- Drives the starboard waterjet of a rescue buoy. It must push water aft when it turns anticlockwise, seen from astern.
- Duty: 2.8 N m at 6,300 rpm, 28 l/s, about 205 N of thrust; short runs in reverse. The craft must reach 6 m/s.
- Datum: a 12 mm shaft collar, on which the front face bears. Distances run aft.
- Shaft: 8 mm. A cross pin, 3 mm thick and 16 mm long, sits at 2.5 mm. An M8 thread begins at 12 mm, for a 16 mm washer and a lock nut, together 10.8 mm high.
- Duct: bore of 78.5 mm at the front, 78.0 mm at 26 mm. Fixed vanes, with a 35 mm hub, begin at 29 mm.
- Sand and weed in salt water.
- 1,000 a year.

At 6,300 rpm a pitch of 96 mm advances 10 m/s, which leaves room for slip above 6 m/s. The stated rotation calls for a left-hand helix.

Three blades each cover less than 90 degrees and so don't overlap. A mould can then open along the axis without slides, and PA6-GF30 gives a stiff blade that doesn't corrode. The tips reach 77.2 mm, 0.4 mm from the duct at the rear. Each blade is about twice as thick at its root; 75 N on it makes roughly 15 MPa there.

The hub is 35 mm, to run on into the fixed one. It is hollow on both sides of a 3 mm web, which keeps the walls even and hides the nut.

The pin drives through a slot in the front of the 15 mm centre boss: 242 N on each side over 10 mm², or 23 MPa. The washer seats at 14 mm, so washer and nut end inside the hub.

CAD program (build123d, mm):

```python
"""Starboard impeller, drawn as the port one and then mirrored. X runs aft along the shaft's axis; the collar's face, the datum, lies at X = 153."""

import math
from functools import cache
from build123d import *

SHUT_OFF = 4  # degrees by which a mould's steel leans where it shuts on steel
BORE_D = 78
HUB_D = 35
IMPELLER_FRONT, IMPELLER_REAR, IMPELLER_WEB, IMPELLER_SEAT = 153, 179, 161, 167
BLADES, BLADE_PITCH, BLADE_AT, TIP_GAP = 3, 96, -92, 0.4  # BLADE_AT: where a blade's helix ends, from +Y
BLADE_THICK = (1.1, 1.9, 2.4, 2.6, 2.6, 2.5, 2.2, 1.7, 1.1)  # along the axis at the tip, from leading to trailing edge
SHAFT_D = 8
PIN_D = 3
PINS = (135, 145, 155.5)


def turned(profile, axis=Axis.X):
    """A solid of revolution from corners (along the axis, diameter)."""
    corners = [(a, d / 2, 0) if axis == Axis.X else (d / 2, 0, a) for a, d in profile]
    return Solid.revolve(Face(Wire.make_polygon(corners)), 360, axis)


def ring_of(count, radius, start=45):
    return [(radius * math.cos(math.radians(start + 360 * k / count)), radius * math.sin(math.radians(start + 360 * k / count))) for k in range(count)]


def lofted(*sections):
    """A ruled solid through polygons, each given as x and its corners (y, z)."""
    return Solid.make_loft([Wire.make_polygon([(x, y, z) for y, z in corners]) for x, corners in sections], ruled=True)


def oblong(y, half, low, high):
    return [(y - half, low), (y + half, low), (y + half, high), (y - half, high)]


WRAP = 360 * (IMPELLER_REAR - IMPELLER_FRONT) / BLADE_PITCH


def screwed(sections, short=0):
    """A loft through sections drawn at the impeller's front, each carried further along the blades' helix; it stops so many degrees short of each end."""
    turns = [short + (WRAP - 2 * short) * k / (len(sections) - 1) for k in range(len(sections))]
    return Solid.make_loft([Pos(BLADE_PITCH * turn / 360, 0, 0) * Rot(turn, 0, 0) * face.outer_wire() for turn, face in zip(turns, sections)])


def sector(start, end, inner, outer):
    """At the impeller's front, between two angles."""
    corners = [ring_of(1, r, a)[0] for r, a in ((inner, start), (outer, start), (outer, (start + end) / 2), (outer, end), (inner, end))]
    return Face(Wire.make_polygon([(IMPELLER_FRONT, y, z) for y, z in corners]))


def blade_section(thick):
    """From the hub out, in a plane through the axis."""
    root, tip = HUB_D / 2 - 2, BORE_D / 2 - TIP_GAP
    corners = [(-1.1 * thick, root), (-thick / 2, tip), (thick / 2, tip), (1.1 * thick, root)]
    return Face(Wire.make_polygon([(IMPELLER_FRONT + x, *ring_of(1, r, BLADE_AT - WRAP)[0]) for x, r in corners]))


def before_blades(radius):
    """The room that lies ahead of each blade's middle, from one gap between blades to the next. Its sides lean in toward the stern."""
    lead, pitch = BLADE_AT - WRAP, 360 / BLADES
    gap = (pitch - WRAP) / 2
    sides = Solid.extrude_taper(sector(lead - gap, lead + pitch - gap, 12, 1.5 * radius), (IMPELLER_REAR - IMPELLER_FRONT, 0, 0), SHUT_OFF)
    room = screwed([sector(lead, lead + pitch - 5, 5, 2 * radius)] * len(BLADE_THICK)) & sides
    return [room.rotate(Axis.X, k * pitch) for k in range(BLADES)]


@cache
def make_port_impeller():
    """Three helical blades. The hub is drafted forward ahead of each blade, and aft behind it."""
    hub = lambda front, rear: turned([(IMPELLER_FRONT, HUB_D - 8), (IMPELLER_FRONT, HUB_D - front), (IMPELLER_REAR, HUB_D - rear), (IMPELLER_REAR, HUB_D - 8)])
    ahead, web = before_blades(HUB_D / 2), IMPELLER_WEB + 3
    blade = screwed([blade_section(thick) for thick in BLADE_THICK], 5.5)
    with BuildPart() as impeller:
        add([hub(-0.4, 0.3).cut(*ahead), *(hub(1.2, 0.5) & room for room in ahead), *(blade.rotate(Axis.X, 360 * k / BLADES) for k in range(BLADES))])
        add(turned([(IMPELLER_FRONT, 0), (IMPELLER_FRONT, HUB_D - 7), (IMPELLER_REAR, HUB_D - 7), (IMPELLER_REAR, 0)]))
        add(turned([(IMPELLER_FRONT, 15), (IMPELLER_FRONT, HUB_D - 6), (IMPELLER_WEB, HUB_D - 6.3), (IMPELLER_WEB, 15.3)]), mode=Mode.SUBTRACT)
        add(turned([(web, 16.2), (web, HUB_D - 6.6), (IMPELLER_REAR, HUB_D - 6), (IMPELLER_REAR, 0), (IMPELLER_SEAT, 0), (IMPELLER_SEAT, 16)]), mode=Mode.SUBTRACT)
        add(filled([(IMPELLER_FRONT, SHAFT_D + 1.1), (IMPELLER_FRONT + 0.5, SHAFT_D + 0.1), (IMPELLER_SEAT, SHAFT_D + 0.1)]), mode=Mode.SUBTRACT)
        add(lofted((IMPELLER_FRONT, oblong(0, PIN_D / 2 + 0.1, -9, 9)), (PINS[2] + PIN_D / 2 + 0.5, oblong(0, PIN_D / 2 + 0.02, -9, 9))), mode=Mode.SUBTRACT)  # for the drive pin
    return impeller.part


def filled(outline, axis=Axis.X):
    """All that lies between a turned outline and its axis."""
    return turned([(outline[0][0], 0), *outline, (outline[-1][0], 0)], axis)


piece = make_port_impeller()

with BuildPart() as other:
    add(mirror(piece, Plane.XZ, mode=Mode.PRIVATE), clean=False)

result = other.part
```
